- Carries a sprung wheel unit at the end of a robot's limb and holds the elbow's gearmotor. It is the main half of a two-part shell that parts at the mid-plane, z = 0.
- Datum: the elbow axis, x = 0, a 12 mm axle between cheeks 90 mm apart.
- The wheel unit slides 8 mm along the arm on a 9 mm miniature rail, 150 mm long, with its seat at z = 35.5 mm. Its carriages stand at x = 104 and 184 mm.
- An 18 mm coil spring pushes the unit outward from x = 223 mm, z = 19 mm, round an M5 shoulder screw.
- Gearmotor: mounting face at x = 73 mm, 60 mm square, four M5 on 70 mm, end at 214.5 mm.
- The motor's two 6 mm leads need a tie.
- Peak elbow torque 36 N m; wheel axle at x = 370 mm; gear teeth 1,730 N. One a year.

36 N m at the elbow is 97 N across the arm at the axle. That is 226 mm beyond the carriages' middle, so the outer carriage pulls with 97 / 2 + 97 × 226 / 80 = 323 N. The rail therefore needs a long bed: the box's roof carries it to 152 mm, and a 16 mm wide rib carries it on to the end. A groove 0.5 mm deep lines it up, and four M3 inserts hold it.

Printed PA12 makes this in one piece with the motor's seat. The 72 mm square box narrows to a strap beside the motor and ends in a 12 mm wall at 223 mm. That wall takes the spring's push and the shoulder screw's M5 insert.

At the elbow a full bulkhead and a 30 mm boss hold three 6901 bearings, two of them beside the gears. A small fin on the strap carries the tie for the motor's leads.

The part in CadQuery (millimetres):

```python
"""Lower arm."""

import math
import cadquery as cq

LEAD_IN = 0.5
TIGHT = 0.04  # across a press fit in nylon; bearing seats are bored after printing
SNUG, ROOM = 0.2, 0.5  # across a printed pilot, and across a printed pocket
EDGE = 2  # radius on the long edges of printed links

# gearmotor
SIDE, FLANGE, PILOT, DRIVE_NOSE = 60, 8, 56, 21
BOLT, BOLT_CLIRCLE = 5, 70
BOLT_CLEAR, NUT_FLATS, NUT_HEIGHT = 5.5, 8, 4.7
WALL, WAIST, LENGTH = 8, 58, 65
MOTOR, MOTOR_LENGTH, CAP = 40, 68.5, 8
CAP_D = 20
PLUGS_AHEAD = (27, 10)  # in line, from the motor's rear end

# arm joint
BORE, OUTSIDE, BEARING_WIDTH = 12, 24, 6
FRONT, OUTPUT = 15.5, 52
BOSS, BOSS_FROM = 30, -14.5
NOSE, NOSE_CORNER = 33, 14
HALF_Y, HALF_Z, INNER_Z = 36, 36, 30.25
LUG_IN, LUG_END = 30, 31
OPEN_TO, OPEN_Y = 37, -13
TIES, TIE_PITCH = (45, 95, 147), 20
TUNNEL = 56.2
WEB_SCREWS = (-5, 12)
ROWS = (2, 1)  # two bearings beside the gears, one in the lug
CHEEK_IN = 45
RING, BEARING_SUNK = 4, 3  # the ring is faced to set the backlash, and lies in the mouth of its bearing's seat
WEB_BACK, WEB_SCREW_BACK = -14, -3  # the bulkhead round a link's bearings, screwed to the cover
LUG_OUT = CHEEK_IN - RING + BEARING_SUNK

BOX_END, STRAP_Y, STRAP_Z, WINDOW_END = 152, 22, 26, 211  # the arm's box, and the straps beside its motor
LOWER_END = 223
RAIL_X = (72, 222)
RAIL_SCREWS = (78, 138, 158, 218)
RAIL_SEAT = 35.5
SPRING_Z = 19
CABLE_D = 6
LEAD_PITCH = 13
TIE_WIDTH, TIE_POST, TIE_BAR, TIE_NOTCH, TIE_SLOT = 4.8, 12, 4, 1.5, 2  # cable tie, and the printed post that it goes round
ELBOW_POST_Y = -53
ELBOW_POST_Z = 32

FLANGE_X = OUTPUT + DRIVE_NOSE
REAR_X = FLANGE_X + LENGTH + MOTOR_LENGTH
ELBOW_POST_X = REAR_X - sum(PLUGS_AHEAD) / 2
BOLT_AT = BOLT_CLIRCLE / 2 * math.cos(math.radians(45))


def both(half):
    return -half, half


def symmetric(points):
    """An outline that is symmetric about its first axis, from its upper half."""
    return [*points, *((u, -v) for u, v in reversed(points) if v)]


def block(xs, ys, zs):
    size = [end - start for start, end in (xs, ys, zs)]
    return cq.Workplane("XY").box(*size, centered=False).translate((xs[0], ys[0], zs[0]))


def prism_y(span, points):
    """Extrudes an outline of (x, z) along y."""
    start, end = span
    return cq.Workplane("XZ", origin=(0, start, 0)).polyline(points).close().extrude(start - end)


def rod_x(span, d, spots=((0, 0),)):
    """Cylinders along x, at spots of (y, z)."""
    start, end = span
    return cq.Workplane("YZ", origin=(start, 0, 0)).pushPoints(list(spots)).circle(d / 2).extrude(end - start)


def seat(mouth, inward, d, depth):
    """A bore with a lead-in, which runs along y from its mouth."""
    r = d / 2
    return (
        cq.Workplane("XY")
        .polyline([
            (0, mouth),
            (r + LEAD_IN, mouth),
            (r, mouth + inward * LEAD_IN),
            (r, mouth + inward * depth),
            (0, mouth + inward * depth),
        ])
        .close()
        .revolve(360, (0, 0, 0), (0, 1, 0))
    )


def gearmotor_room():
    """What half shells leave free round a gearmotor; its flange nuts are pressed into a rib."""
    half, lead = (SIDE + ROOM) / 2, 2 * LEAD_IN
    behind = FLANGE_X + FLANGE + SNUG
    rib = FLANGE_X + FLANGE + NUT_HEIGHT + 3
    front_end = FLANGE_X + LENGTH + ROOM
    between = BOLT_AT - NUT_FLATS / 2 - 2.5
    motor = (MOTOR + ROOM) / 2
    spots = [(y, z) for y in both(BOLT_AT) for z in both(BOLT_AT)]
    nuts = (
        cq.Workplane(cq.Plane(origin=(FLANGE_X, 0, 0), xDir=(0, 0, 1), normal=(1, 0, 0)))
        .pushPoints(spots)
        .polygon(6, (NUT_FLATS - TIGHT) / math.cos(math.radians(30)))
        .extrude(behind + NUT_HEIGHT - FLANGE_X)
    )
    room = (
        rod_x((FLANGE_X - WALL, FLANGE_X), PILOT + SNUG)
        .union(block((FLANGE_X, behind), both(half), both(half)))
        .union(rod_x((FLANGE_X, rib), WAIST + 1))
        .union(block((FLANGE_X, rib), both(between), both(half)))
        .union(block((FLANGE_X, rib), both(half), both(between)))
        .union(nuts)
        .union(rod_x((FLANGE_X - WALL, rib), BOLT_CLEAR, spots))
        .union(block((rib, front_end), both(half), both(half)))
        .union(block((FLANGE_X + LENGTH, REAR_X + 1.5), both(motor), both(motor)))
        .union(rod_x((REAR_X, REAR_X + CAP + 1), CAP_D + 1))
    )
    # lead-ins for the flange, at the parting
    room = room.union(prism_y(both(half), symmetric([
        (FLANGE_X - lead, 0), (FLANGE_X, lead), (behind, lead), (behind + lead, 0),
    ])))
    return room.union(
        cq.Workplane("YZ", origin=(FLANGE_X, 0, 0))
        .polyline(symmetric([(-half - lead, 0), (-half, lead), (half, lead), (half + lead, 0)]))
        .close()
        .extrude(front_end - FLANGE_X)
    )


def nose_outline(end, wall=0):
    x, z, corner = wall - NOSE, HALF_Z - wall, NOSE_CORNER - 0.6 * wall
    return symmetric([(x, z - corner), (x + corner, z), (end, z)])


def driver_holes(end):  # ways to the flange bolts
    d = BOLT * 1.5 + 1.5
    return rod_x((-NOSE, end), d, [(BOLT_AT, z) for z in both(BOLT_AT)]).union(
        rod_x((0, end), d, [(-BOLT_AT, z) for z in both(BOLT_AT)])
    )


# The box of a link round its gearmotor, with the hood over its gears, open at -y. The walking gear turns in a tunnel.
bulkhead, hood = FLANGE_X - WALL, HALF_Z - INNER_Z
flat = FRONT - ROOM
arm = (
    block((-NOSE, BOX_END), both(HALF_Y), both(HALF_Z))
    .edges("|X")
    .fillet(EDGE)
    .intersect(prism_y(both(HALF_Y), nose_outline(BOX_END)))
    .cut(prism_y((-HALF_Y, OPEN_Y), nose_outline(OPEN_TO, hood)))
    .cut(prism_y((-HALF_Y, LUG_IN), nose_outline(flat, hood)))
    .cut(block((-NOSE, 0), (-HALF_Y, OPEN_Y), both(INNER_Z)))
    .cut(rod_x((0, bulkhead), TUNNEL))
    .cut(driver_holes(bulkhead))
)
tie_screws = [(x, z) for x in TIES for z in both(TIE_PITCH / 2)]
for side in (-1, 1):
    arm = arm.cut(
        cq.Workplane("XZ", origin=(0, side * HALF_Y, 0)).pushPoints(tie_screws).circle(2.5).extrude(side * 6)
    )
arm = arm.cut(
    cq.Workplane("XY", origin=(0, 0, -HALF_Z))
    .polyline([(-NOSE, OPEN_Y), (22, OPEN_Y), (OPEN_TO, -HALF_Y), (-NOSE, -HALF_Y)])
    .close()
    .extrude(2 * HALF_Z)
)

motor_half = (MOTOR + ROOM) / 2
straps = block((BOX_END, LOWER_END), both(STRAP_Y), both(STRAP_Z)).edges("|X").fillet(EDGE)
arm = (
    arm.union(straps)
    .cut(block((BOX_END, WINDOW_END), both(STRAP_Y), both(motor_half)))
    .cut(gearmotor_room())
)

# inspection holes at the output and the input clamp
arm = arm.cut(
    prism_y(both(HALF_Y), symmetric([(-12, 0), (0, 6.5), (12, 0)])).edges("|Y").fillet(2).translate((61, 0, 0))
)
arm = arm.cut(cq.Workplane("XZ", origin=(120, HALF_Y, 0)).slot2D(20, 12).extrude(2 * HALF_Y))

arm = (
    arm.union(block((BOX_END, LOWER_END), both(8), (STRAP_Z, HALF_Z)))  # bed of the rail
    .cut(block((RAIL_X[0] - 1, LOWER_END), both(4.6), (RAIL_SEAT, HALF_Z)))
    .cut(
        cq.Workplane("XY", origin=(0, 0, RAIL_SEAT))
        .pushPoints([(x, 0) for x in RAIL_SCREWS])
        .circle(2)
        .extrude(-6)
    )
    .cut(rod_x((WINDOW_END, LOWER_END), 6, [(0, SPRING_Z)]))
)

# carries the tie of the elbow motor's leads
tied_width = LEAD_PITCH + CABLE_D
fin = [ELBOW_POST_X + x for x in both(tied_width / 2 + TIE_NOTCH)]
post_z = [ELBOW_POST_Z + z for z in both(TIE_POST / 2)]
rib_x = [ELBOW_POST_X + x for x in both((LEAD_PITCH - CABLE_D - ROOM) / 2)]
arm = (
    arm.union(block(fin, (ELBOW_POST_Y + TIE_NOTCH, EDGE - STRAP_Y), (motor_half, STRAP_Z)))
    .union(block(fin, (ELBOW_POST_Y, ELBOW_POST_Y + TIE_BAR), (STRAP_Z - 3, ELBOW_POST_Z)))
    .union(block(fin, (ELBOW_POST_Y, ELBOW_POST_Y + TIE_BAR), post_z))
    .union(block(rib_x, (ELBOW_POST_Y - CABLE_D + 1, ELBOW_POST_Y), post_z))  # a rib keeps them apart
)

# the way for a cable tie round the post
loop_height = TIE_BAR + CABLE_D
tie_way = (
    cq.Workplane("XY")
    .box(tied_width + 2 * TIE_SLOT, loop_height + 2 * TIE_SLOT, TIE_WIDTH + ROOM)
    .edges("|Z")
    .fillet(EDGE + TIE_SLOT)
    .cut(cq.Workplane("XY").box(tied_width, loop_height, TIE_WIDTH + ROOM).edges("|Z").fillet(EDGE))
    .translate((ELBOW_POST_X, ELBOW_POST_Y + (TIE_BAR - CABLE_D) / 2, ELBOW_POST_Z))
)
arm = arm.cut(tie_way)

half = arm.intersect(block((-50, 250), (-70, 50), (0, 50)))
half = (
    half.union(prism_y((OPEN_Y, LUG_IN), [
        (WEB_BACK, -INNER_Z), (flat - SNUG, -INNER_Z), (flat - SNUG, 0),
        (flat, 0), (flat, INNER_Z), (WEB_BACK, INNER_Z),
    ]))
    .cut(driver_holes(flat))
    .union(prism_y((LUG_IN, LUG_OUT), nose_outline(LUG_END)))
)

boss = (  # a flat clears the walking gear
    cq.Workplane("XZ", origin=(0, BOSS_FROM, 0))
    .circle(BOSS / 2)
    .extrude(BOSS_FROM - LUG_OUT)
    .cut(block((flat - SNUG, BOSS), (BOSS_FROM - 1, LUG_OUT + 1), both(BOSS)))
)
half = (
    half.union(boss)
    .cut(cq.Workplane("XZ", origin=(0, BOSS_FROM, 0)).circle((BORE + 5) / 2).extrude(BOSS_FROM - LUG_OUT))
    .cut(seat(BOSS_FROM, 1, OUTSIDE - TIGHT, BEARING_SUNK + ROWS[0] * BEARING_WIDTH))
    .cut(seat(LUG_OUT, -1, OUTSIDE - TIGHT, BEARING_SUNK + ROWS[1] * BEARING_WIDTH))
    .cut(
        cq.Workplane("XY", origin=(0, 0, -INNER_Z))
        .pushPoints([(WEB_SCREW_BACK, y) for y in WEB_SCREWS])
        .circle(2.5)
        .extrude(6)
    )
)

result = half
```
